- The handle by which a gloved hand finds and lifts the release lever of a ladder hinge.
- Coordinates from the hinge pivot: x along the stile, y toward its back.
- Lever: a steel tang 3.5 mm thick, between y = 61.4 and 65.8, ending at x = 97. Its upper edge has a hollow at x = 85, 2 mm in radius and 0.6 mm deep.
- Stile: 27.1 mm wide, with its back at y = 60, starting at x = 58. A rivet at (86, 47.5) stands out of both sides, by up to 1.8 mm and up to 11 mm across.
- In the folded ladder another stile lies at y = 68.
- The lever rests along the stile and lifts away from it.
- Pull: up to 100 N. The grip must not slide off.
- Outdoor use, 300,000 a year.

Only 8 mm is free above the stile, too little for fingers, so the handle has to be held at its sides. I mould a cap 50 mm long and 32.5 mm wide that straddles the stile, with skirts to pull on. Its top is at y = 67.9, just under the folded neighbour. The skirts reach down to y = 52 near the hinge and rise toward the far end, where they pass above the rivet heads.

The material is red TPE with 2 mm walls, easy to see and kind to the hand. Inside, a sheath takes the tang with 0.4 mm of squeeze each way, and a bead snaps into the tang's hollow.

The mould opens along the lever, so one core forms the underside and the sheath together. The outside has 0.6 degrees of draft in that direction.

CAD program (FreeCAD, mm):

```python
"""Grip."""

import math

import FreeCAD as App
import Part
from FreeCAD import Vector

OFFSET = 32  # pivot to the stile's centre line
STILE_D = 56
STILE_BACK = OFFSET + STILE_D / 2
DRAFT = 0.6
LEVER_T = 3.5
TANG_Y, TANG_H, TANG_END, TANG_FIT, SHEATH_AT = 61.4, 4.4, 97, 0.4, 68
CATCH_AT, CATCH_R, CATCH_H = 85, 2, 0.6  # a bead in the grip snaps into the tang
GRIP_AT, GRIP_L, GRIP_W, GRIP_R, GRIP_WALL, GRIP_TOP, SKIRT_Y = 50, 50, 32.5, 8, 2, 67.9, 52


def drafted(x, y, height, width, length, draft):
    """A block along X, centred on y, that narrows by the draft on all four sides."""
    inset = 2 * length * math.tan(math.radians(draft))
    sections = []
    for at, h, w in [(x, height, width), (x + length, height - inset, width - inset)]:
        sections.append(Part.makePolygon([
            Vector(at, y - h / 2, -w / 2),
            Vector(at, y + h / 2, -w / 2),
            Vector(at, y + h / 2, w / 2),
            Vector(at, y - h / 2, w / 2),
            Vector(at, y - h / 2, -w / 2),
        ]))
    return Part.makeLoft(sections, True)


def grip_form(inset):
    """The grip's outside, or with an inset the room under it, before the skirts are shaped."""
    top, half, end = GRIP_TOP - inset, GRIP_W / 2 - inset, GRIP_AT + GRIP_L - inset
    form = drafted(GRIP_AT, SKIRT_Y, 2 * (top - SKIRT_Y), 2 * half, end - GRIP_AT, DRAFT)
    corners = [
        e for e in form.Edges
        if all(v.X > end - 0.01 for v in e.Vertexes)
        and abs(e.Vertexes[0].Z - e.Vertexes[-1].Z) < 0.01
    ]
    form = form.makeFillet(GRIP_R - inset, corners)
    top_face = max(form.Faces, key=lambda f: f.CenterOfMass.y)
    rim = [e for e in top_face.Edges if e.CenterOfMass.x > GRIP_AT + 0.01]
    return form.makeFillet(1.75 * GRIP_WALL - inset, rim)


def grip_block():
    end = GRIP_AT + GRIP_L
    points = [
        (GRIP_AT, SKIRT_Y),
        (end - 2 * GRIP_R, SKIRT_Y + 2),
        (end - GRIP_R, STILE_BACK),
        (end, STILE_BACK + 0.5),
        (end, 2 * GRIP_TOP),
        (GRIP_AT, 2 * GRIP_TOP),
    ]
    outline = Part.makePolygon([Vector(x, y, -GRIP_W) for x, y in points + points[:1]])
    block = Part.Face(outline).extrude(Vector(0, 0, 2 * GRIP_W))
    bend = Vector(end - 2 * GRIP_R, SKIRT_Y + 2, 0)
    edge = min(block.Edges, key=lambda e: (e.CenterOfMass - bend).Length)
    return block.makeFillet(2 * GRIP_R, [edge]).common(grip_form(0))


def grip_room():
    """Under the grip lie the stile and a sheath that takes the lever's tang."""
    sheath = drafted(
        SHEATH_AT, STILE_BACK + 0.5 + TANG_H,
        2 * TANG_H, LEVER_T + 1.5 * GRIP_WALL,
        GRIP_AT + GRIP_L - SHEATH_AT, -DRAFT,
    )
    tang = Part.makeBox(
        TANG_END - GRIP_AT, TANG_H - TANG_FIT, LEVER_T - TANG_FIT,
        Vector(GRIP_AT, TANG_Y + TANG_FIT / 2, -(LEVER_T - TANG_FIT) / 2),
    )
    catch = Part.makeCylinder(
        CATCH_R, LEVER_T,
        Vector(CATCH_AT, TANG_Y + TANG_H + CATCH_R - CATCH_H, -LEVER_T / 2),
    )
    return grip_form(GRIP_WALL).cut(sheath).fuse(tang).cut(catch)


result = grip_block().cut(grip_room())
Part.show(result)
```
